A control cabinet's door locks behind an upright steel bar that spans the cabinet's mouth. Something must hold each end of that bar.

- Cabinet: 1.5 mm sheet aluminium, 367 mm high inside, coated after welding. No screw heads may show outside.
- Bar: 45 mm wide, 3 thick and 358 long. It has an M4 screw at each end, 11.5 mm from the cabinet's roof or floor. Its back face lies 5.2 mm inside the cabinet's rim.
- The bar is fitted last and must be removable, with a nut behind the joint.
- Load: a 100 N pull on the door, taken by the lock 38 mm above the bar's middle.
- Top and bottom should use one part. Twenty a year.

The upper end of the bar takes more of the pull: 100 × (172 + 38) / 344 = 61 N. A small angle, welded to the roof or the floor, carries that.

It is laser-cut from 2 mm 5052, which welds to the aluminium cabinet, and bent once. Welding also keeps the outside free of screws.

- The long leg, 40 mm, lies along the roof and gives length for the weld.
- The short leg, 18 mm, is the seat for the bar. Its 4.5 mm hole is 11.5 mm from the roof, which leaves room for an M4 nut beside the bend.
- The tab is 50 mm wide, a little more than the bar. Bending at the root is 61 × 9.5 / (50 × 2²/6) = 17 MPa.

It is symmetrical about its middle, so the same piece turned round serves the floor.

CAD program (build123d, mm):

```python
"""Bar tab. Welded under the cabinet's roof or on its floor; z = 0 bears on the lock bar, and y counts up from the bar's middle."""

import math
from build123d import *

SHEET = 2
CABINET_H = 370
CABINET_T = 1.5
BAR_L = CABINET_H - 12
BAR_SCREWS = [(0, s * (BAR_L / 2 - 7)) for s in (-1, 1)]
CLEARANCE = {3: 3.4, 4: 4.5, 5: 5.5, 6: 6.6, 8: 9}


def polar(r, angle, about=(0, 0)):
    return (about[0] + r * math.cos(math.radians(angle)), about[1] + r * math.sin(math.radians(angle)))


def heading(a, b):
    return math.degrees(math.atan2(b[1] - a[1], b[0] - a[0]))


def outline(*corners):
    """A polygon of (x, y) or (x, y, corner radius)."""
    with BuildSketch() as sketch:
        Polygon(*[c[:2] for c in corners], align=None)
        for x, y, radius in (c for c in corners if len(c) == 3):
            fillet(sketch.vertices().sort_by_distance((x, y, 0))[0], radius)
    return sketch.sketch


def folded(t, *points):
    """The section of a sheet that lies left of a line; the inside radius of its bends is t."""
    ways = [heading(a, b) for a, b in zip(points, points[1:])]
    near, far = [], []
    for point, a, b in zip(points, ways[:1] + ways, ways + ways[-1:]):
        bend = (b - a + 180) % 360 - 180
        other = polar(t / math.cos(math.radians(bend / 2)), a + bend / 2 + 90, point)
        near.append((*point, 2 * t if bend > 0 else t) if bend else point)
        far.append((*other, t if bend > 0 else 2 * t) if bend else other)
    return outline(*near, *far[::-1])


def slab(sketch, z0, z1, plane=Plane.XY, mode=Mode.ADD):
    """Extrudes a sketch from z0 to z1 along the plane's normal."""
    extrude(plane.offset(z0) * sketch, amount=z1 - z0, dir=plane.z_dir, mode=mode)


def rods(points, d, z0, z1, plane=Plane.XY, mode=Mode.ADD):
    with Locations(*[plane.location * Pos(x, y, (z0 + z1) / 2) for x, y in points]):
        Cylinder(d / 2, abs(z1 - z0), mode=mode)


def holes(points, d, z0, z1, plane=Plane.XY):
    rods(points, d, z0, z1, plane, Mode.SUBTRACT)


roof = CABINET_H / 2 - CABINET_T
with BuildPart() as tab:
    slab(folded(SHEET, (roof, -40), (roof, 0), (roof - 18, 0)), -25, 25, Plane.YZ)
    holes(BAR_SCREWS[1:], CLEARANCE[4], -SHEET, 0)

result = tab.part
```
